A terminal clamps its wire by lifting this piece. Heights are in mm from the underside of a fixed brass bar, 2.5 wide and 1 thick, that runs through it.

An M3 screw, 8 long, stands on the bar's top and turns in your thread; you rise and squeeze the wire against the underside. Open at least 3 for one wire of 0.5 to 2.5 mm² or two of 1.5 mm² side by side, 3.4 together.

The plastic pocket is 4.9 wide at its narrowest and 6.4 long in the wire's direction, and reaches from 7.6 above to 10.5 below. On the wire's side a groove 3 wide adds 1.1 of length. The wire arrives through a fixed throat, 0 to 3 below the bar. It must never slip in beneath you when you are raised.

Tightening at 0.6 N m gives about 1,110 N. Damp cabinet air, -20 to +60 °C. We use 1,200,000 a year.

At 1.2 million a year this is a progressive-die part, folded from 0.6 mm S355 strip. It is 4.8 mm wide, which leaves 3.6 mm inside for the two wires.

The floor decides the heat treatment. It spans 3.6 mm and is 6 mm wide. Soft, it folds at about 430 N; hardened to about 1,000 MPa it carries about 1,200 N against the 1,110 N, only 8% more. That is too little, for with a trace of oil on the screw the same torque pulls a quarter harder, about 1,390 N. At about 1,300 MPa the floor carries about 1,560 N. The cage is therefore carbonitrided after tapping and tempered to that strength, then zinc-plated and baked at about 200 °C straight away, so that hydrogen from the plating does not crack it. The pull alone puts only 1,110 / 7.2 = 154 MPa on the side walls, but they also hold the floor's ends against bending, 1,110 × 3.6 / 8 = 500 N mm each, so they need the same hardness.

One layer of strip holds little more than one turn of thread. The two ends overlap in the roof, and a flap of the inner end is hemmed over the outer one. That gives three threaded layers and stops the lap from opening.

An apron hangs from the floor's front edge, in the groove. It reaches 3 mm below the floor's top, so it shuts the throat over the whole rise.

The model, in build123d:

```python
"""Cage. Folded from strip; the screw in its roof stands on the current bar and draws the wire up against it.

Z = 0 is the underside of the floor, 3.6 below the bar's underside when the cage is fully open. The wire comes from +Y.
"""

from build123d import *

PLAY = 0.1
SCREW_D = 3
CAGE_W, CAGE_L, CAGE_T, CAGE_R, CAGE_OPEN, CAGE_TAB, FLAP_D, LAP = 4.8, 6, 0.6, 0.5, 3, 2.6, 4.5, 0.02
BAR_T = 1
CAGE_ROOF = 2 * (CAGE_T + CAGE_R)
CAGE_INNER = CAGE_W / 2 - CAGE_T - PLAY / 2  # the strip's inner end runs on past the thread
CAGE_H = CAGE_T + CAGE_OPEN + BAR_T + CAGE_ROOF


def strip(plane, corners, width):
    """Cage strip, bent along the corners of its middle line, which starts level."""
    with BuildPart() as part:
        with BuildLine(plane) as path:
            FilletPolyline(*corners, radius=CAGE_R + CAGE_T / 2)
        with BuildSketch(Plane(plane.from_local_coords(corners[0]), x_dir=plane.z_dir, z_dir=plane.x_dir)):
            Rectangle(width, CAGE_T)
        sweep(path=path.wire())
    return part.part


with BuildPart() as cage:
    side, end, floor, roof = (CAGE_W - CAGE_T) / 2, CAGE_L / 2, CAGE_T / 2, CAGE_H - 1.5 * CAGE_T - LAP
    under, apron = CAGE_H - CAGE_ROOF + CAGE_T / 2, end + CAGE_R + CAGE_T / 2
    add(strip(Plane.XZ, [(CAGE_INNER, under), (-side, under), (-side, floor), (side, floor), (side, roof), (-CAGE_W / 2, roof)], CAGE_L))
    # The apron shuts the throat behind the rising floor
    add(strip(Plane.YZ, [(0, floor), (apron, floor), (apron, CAGE_T - CAGE_OPEN)], CAGE_TAB))
    # A flap of the inner end is hemmed over the outer one: it locks the lap, and the thread runs through three layers
    with BuildSketch(Plane.XZ.offset(-end)), Locations((0, under)):
        Rectangle(CAGE_TAB, CAGE_T)
    revolve(axis=Axis((0, end, CAGE_H - CAGE_ROOF / 2), (1, 0, 0)), revolution_arc=180)
    with BuildSketch(Plane.XY.offset(CAGE_H)):
        Circle(FLAP_D / 2)
        Rectangle(CAGE_TAB, end, align=(Align.CENTER, Align.MIN))
    extrude(amount=-CAGE_T)
    with Locations((0, 0, CAGE_H)):
        Hole(SCREW_D / 2, CAGE_ROOF + BAR_T)

result = cage.part
```
